Customers must free a robot vacuum's roller without tools; this part holds it in. Measure from the roller's axis in plan, forward positive, and up from the floor. The roller is 37 mm across and 121 long, its axis 17 mm up, with 22 mm end flanges out to 62.5 mm each side. Its 8 mm bushes, near 65 mm out, need holding from below. Beyond the right one sits an 18.7 mm gear, 70.7 to 75.3 mm out, which dirt must not reach. The chassis floor spans 10 to 12 mm. It has free edges at -21.3 mm (74 to 82 mm out) and +31.6 mm (63 to 75 mm out), with free space above the latter up to 23 mm from the room's floor. These edges bound slots, which reach inward to -15.3 and +22.9 mm; between them the chassis floor is open from -19.8 to 19.8 mm, out to 63.8 mm each side, and from -9.8 to 19.8 mm beyond that, out to 84 mm. Screw heads 2.4 mm high hang under it at (±68.2, -13.6) and (±48, 23.8). A rubber strip, 124 x 8.2 x 1 mm, must wipe the floor at -19.15 mm. The robot crosses 15 mm sills, and a rug may pull down with 10 N. We need 100,000 yearly.

Hooks and springs in one piece suggest injection moulding in ABS. The frame is a 1.6 mm sole, 5.4 mm above the floor, with a rim up to the belly. Its opening is 126 x 32 mm: at the sole's upper face the roller is 31.1 mm wide, and the end flanges need the length.

Two toes hook over the rear edge. In front, two U-shaped tabs rise to 21 mm and come down again, which gives a 1.4 mm strip enough length to bend. Their barbs overlap the floor by 0.8 mm with a flat face, so a rug's pull can't cam them off. I estimate 5 N on each to release, to be tested.

Posts with hollowed tops hold the bushes up. A slot takes the rubber strip, and pockets clear the screw heads. Two ramps on each side run forward beside the tabs; they lift the guard over a sill and shield the tabs from it.

The gear is not yet safe from dirt. The wall inboard of it spans only -9.5 to +19.5 mm, and dirt can pass round both ends through the 3 mm between sole and belly. The wall must run on to the rim at -19.2 and +22.9 mm, there 2.9 mm high to stay under the belly, and 1 mm thick on its inboard side to miss the screw head.

The model, in CadQuery:

```python
"""Roller guard. +y is forward and z = 0 is the room's floor; the roller's axis lies at y = 9, z = 17."""

import cadquery as cq

SIDES = (1, -1)  # right, left


def both(*spots):
    """Spots of the right side, followed by their twins on the left."""
    return [(side * x, y) for side in SIDES for x, y in spots]


WALL, THIN, RIB = 2, 1.6, 1.4
FINE = 0.6
BOSS = 6
FLOOR_Z = 10
FLOOR_TOP = FLOOR_Z + WALL
BUSH_D = 8
ROLLER_Y = 9
ROLLER_Z = 17
ROLLER_HALF = 60.5
CHAMBER_R = 19.5
CHAMBER_X = 64
HOUSING_SCREWS = both((68.2, -4.6), (48, 32.8))
GUARD_Z, GUARD_X, GUARD_Y, SCRAPER_Y, SCRAPER = (5.4, 7), 86, (-11.8, 33.5), -10.15, (124, 8.2, 1)
TOE_X, TOE_Y, TAB_X, TAB_Y, TAB_TOP, TAB_BARB = (74, 82), GUARD_Y[0] - 0.5, (63, 75), GUARD_Y[1] + 7.1, 21, 0.8  # the guard's toes and spring tabs, and the edges that they hook on
SKID_X, SKID_Y = (58, 80), (42, 51)  # ramps that lift the guard over a sill and shield its tabs


def level(z, y=0):
    return cq.Workplane("XY", origin=(0, y, z))


def rounded(length, width, r):
    return cq.Sketch().rect(length, width).vertices().fillet(r)


def section(points):
    """A section of (y, z) points, as wide as the guard."""
    return cq.Workplane("YZ").polyline(points).close().extrude(GUARD_X, both=True)


def plan(z0, z1, taper=0):
    """The guard's full outline, from z0 up to z1."""
    rear, front = GUARD_Y
    plate = level(z0, (rear + front) / 2).placeSketch(rounded(2 * GUARD_X, front - rear, 3)).extrude(z1 - z0, taper=taper)
    bosses = level(z0).pushPoints(HOUSING_SCREWS[1::2]).circle((BOSS + 3) / 2).extrude(z1 - z0, taper=taper)
    return plate.union(bosses)


def on_guard(points, xs):
    """A section of (y, z) points, standing between the xs on either side."""
    return (
        level(GUARD_Z[0])
        .pushPoints(both(((xs[0] + xs[1]) / 2, 0)))
        .rect(xs[1] - xs[0], 2 * GUARD_X)
        .extrude(TAB_TOP - GUARD_Z[0], taper=FINE)
        .intersect(section(points))
    )


def make_roller_guard():
    """Two toes hook over the floor behind, and two U-shaped spring tabs click in ahead; about 5 N on each frees it."""
    (low, high), (rear, front), hook, top = GUARD_Z, GUARD_Y, FLOOR_TOP + 0.05, TAB_TOP
    toe = [(rear + THIN, low), (rear + THIN - 0.1, hook + THIN), (TOE_Y - 2.2, hook + THIN), (TOE_Y - 2.2, hook + 0.4), (TOE_Y - 1.2, hook), (rear - 0.1, hook), (rear, low)]
    leg, tip = TAB_Y - 0.15, TAB_Y + TAB_BARB
    outside = [(front - RIB, low), (front - 0.9, top - 1.6), (front + 0.7, top), (leg - 2.6, top), (leg - 1, top - 1.6), (leg - 0.15, hook + 2.5), (tip, hook + 0.5), (tip, hook), (leg, hook)]
    inside = [(leg - 0.1, low + 0.6), (leg - RIB, low + 0.6), (leg - RIB - 0.15, hook + 1), (leg - RIB - 1, top - 2), (leg - 3, top - RIB), (front + 1.1, top - RIB), (front + 0.5, top - 2), (front, low)]

    hollow = (
        level(high, (rear + front) / 2)
        .placeSketch(rounded(2 * (GUARD_X - THIN), front - rear - 2 * THIN, 1.4))
        .extrude(FLOOR_Z - high, taper=-FINE)
    )
    rim = plan(high, FLOOR_Z, FINE).cut(hollow)
    scraper_holder = level(high, SCRAPER_Y).rect(SCRAPER[0] + 3, 2 * (SCRAPER_Y - rear)).extrude(FLOOR_Z - high, taper=FINE)
    guard = plan(low, high).union(rim).union(scraper_holder)

    # room for the heads of the housing's screws
    guard = guard.cut(level(high).pushPoints(HOUSING_SCREWS).circle((BOSS - 0.1) / 2).extrude(FLOOR_Z - high))
    guard = guard.cut(level(low, SCRAPER_Y).rect(SCRAPER[0] + 0.2, SCRAPER[2] + 0.1).extrude(SCRAPER[1] - low))
    guard = guard.cut(level(low, ROLLER_Y).placeSketch(rounded(2 * ROLLER_HALF + 5, 32, 2)).extrude(high - low))

    # skids
    skids = (
        level(FLOOR_Z)
        .pushPoints(both(*((x, (front - 1 + SKID_Y[1]) / 2) for x in SKID_X)))
        .rect(2, SKID_Y[1] - front + 1)
        .extrude(low - FLOOR_Z, taper=FINE)
        .intersect(section([(0, low), (SKID_Y[0], low), (SKID_Y[1], FLOOR_Z - 0.6), (SKID_Y[1], FLOOR_Z), (0, FLOOR_Z)]))
    )
    guard = guard.union(skids)

    # walls that keep dirt from the gears, and posts that hold the bushes up
    walls = (
        level(high)
        .pushPoints(both((CHAMBER_X + 0.1 + WALL / 2, ROLLER_Y + (CHAMBER_R - 9.5) / 2)))
        .rect(WALL, CHAMBER_R + 9.5)
        .extrude(FLOOR_TOP - 0.1 - high, taper=FINE)
    )
    posts = (
        level(high)
        .pushPoints(both((CHAMBER_X + 1.1, ROLLER_Y)))
        .rect(WALL, BUSH_D - 2)
        .extrude(ROLLER_Z - 3.4 - high, taper=FINE)
    )
    guard = guard.union(walls).union(posts)
    guard = guard.cut(cq.Workplane("YZ").center(ROLLER_Y, ROLLER_Z).circle((BUSH_D + 0.1) / 2).extrude(GUARD_X, both=True))

    return guard.union(on_guard(toe, TOE_X)).union(on_guard(outside + inside, TAB_X))


result = make_roller_guard()
```
